Needed: a seal that closes the gap all round a fixed wall between two air rooms, at up to 1.0 MPa from either side and 5 to 60 °C. Measured from the shaft axis and the chamber's middle, it lies in a groove 3 mm wide, whose floor is 2.3 mm back from the surfaces to be sealed, and presses on a polished hub of 15 mm radius that turns 90° to and fro, on floors at ±23 mm, and on a bore of 36 mm radius with 1.5 mm corners. Over each end of the wall the groove leaves the straight line and passes in a half circle of 6.5 mm radius round a spigot 25 mm from the axis. The yearly need is 10,000.

One closed frame avoids any butt joint that could leak. It is compression moulded in nitrile, with its half-circle detours moulded in, so it lies in the groove without being forced round the spigots.

The section is 2 mm wide and 2.7 mm deep. It stands 0.3 mm proud of hub, floors and bore, and its window is 0.1 mm small on every side, so it grips the wall during assembly. Fitted, it is pressed from 2.7 to 2.3 mm, about 15%. Rubber keeps its volume, so the section swells to about 2.35 mm, and the 3 mm groove has room for that.

The outer corners follow the chamber's radius, enlarged by the squeeze to 1.8 mm. The mould parts at the frame's side, which keeps flash off the band that seals.

The model, in FreeCAD:

```python
"""Divider packing."""

import math

import FreeCAD as App
import Part
from FreeCAD import Vector

boss_z = 40
bore_d, chamber_l, floor_r = 72, 46, 1.5
dowel_x = 25
dowel_d = 10
hub_d = 30
squeeze = 0.3
packing_w, track_w, track_depth = 2, 3, 2.3  # the packing and its groove
packing_grip = 0.1  # it is stretched onto the divider
detour_r = (dowel_d + track_w) / 2  # the packing passes round each spigot


def chamber_section(grow):
    """Half the chamber in a plane through the axis, grown by so much all round."""
    x = bore_d / 2 + grow
    z = chamber_l / 2 + grow
    r = floor_r + grow
    k = r * (1 - math.sqrt(0.5))
    return Part.Face(Part.Wire([
        Part.makeLine(Vector(0, 0, -z), Vector(x - r, 0, -z)),
        Part.Arc(Vector(x - r, 0, -z), Vector(x - k, 0, -z + k), Vector(x, 0, -z + r)).toShape(),
        Part.makeLine(Vector(x, 0, -z + r), Vector(x, 0, z - r)),
        Part.Arc(Vector(x, 0, z - r), Vector(x - k, 0, z - k), Vector(x - r, 0, z)).toShape(),
        Part.makeLine(Vector(x - r, 0, z), Vector(0, 0, z)),
        Part.makeLine(Vector(0, 0, z), Vector(0, 0, -z)),
    ]))


def track(width):
    """The packing's way over an end of the divider: out from the hub, round the spigot, and on to the bore."""
    h = width / 2
    inner_r, outer_r = detour_r - h, detour_r + h
    k = h * math.sqrt(0.5)
    left, right = dowel_x - detour_r, dowel_x + detour_r
    reach = math.sqrt(outer_r**2 - h**2)  # where the detour meets the straight runs

    a = Vector(0, -h, 0)
    b = Vector(left, -h, 0)
    c = Vector(dowel_x - inner_r, 0, 0)
    d = Vector(dowel_x + inner_r, 0, 0)
    e = Vector(right, -h, 0)
    f = Vector(bore_d, -h, 0)
    g = Vector(bore_d, h, 0)
    i = Vector(dowel_x + reach, h, 0)
    j = Vector(dowel_x - reach, h, 0)
    m = Vector(0, h, 0)
    return Part.Face(Part.Wire([
        Part.makeLine(a, b),
        Part.Arc(b, Vector(left + k, -k, 0), c).toShape(),
        Part.Arc(c, Vector(dowel_x, inner_r, 0), d).toShape(),
        Part.Arc(d, Vector(right - k, -k, 0), e).toShape(),
        Part.makeLine(e, f),
        Part.makeLine(f, g),
        Part.makeLine(g, i),
        Part.Arc(i, Vector(dowel_x, outer_r, 0), j).toShape(),
        Part.makeLine(j, m),
        Part.makeLine(m, a),
    ]))


packing = chamber_section(squeeze).extrude(Vector(0, bore_d, 0))
packing.translate(Vector(0, -bore_d / 2, 0))

hub_r = hub_d / 2 - squeeze
hub = Part.makeBox(hub_r + 1, 2 * bore_d, 2 * boss_z, Vector(-1, -bore_d, -boss_z))

inset = track_depth + packing_grip
window = Part.makeBox(
    (bore_d - hub_d) / 2 - 2 * inset,
    2 * bore_d,
    chamber_l - 2 * inset,
    Vector(hub_d / 2 + inset, -bore_d, -chamber_l / 2 + inset),
)
packing = packing.cut(hub).cut(window)

way = track(packing_w).extrude(Vector(0, 0, 2 * boss_z))
way.translate(Vector(0, 0, -boss_z))
packing = packing.common(way)

result = packing
Part.show(result)
```
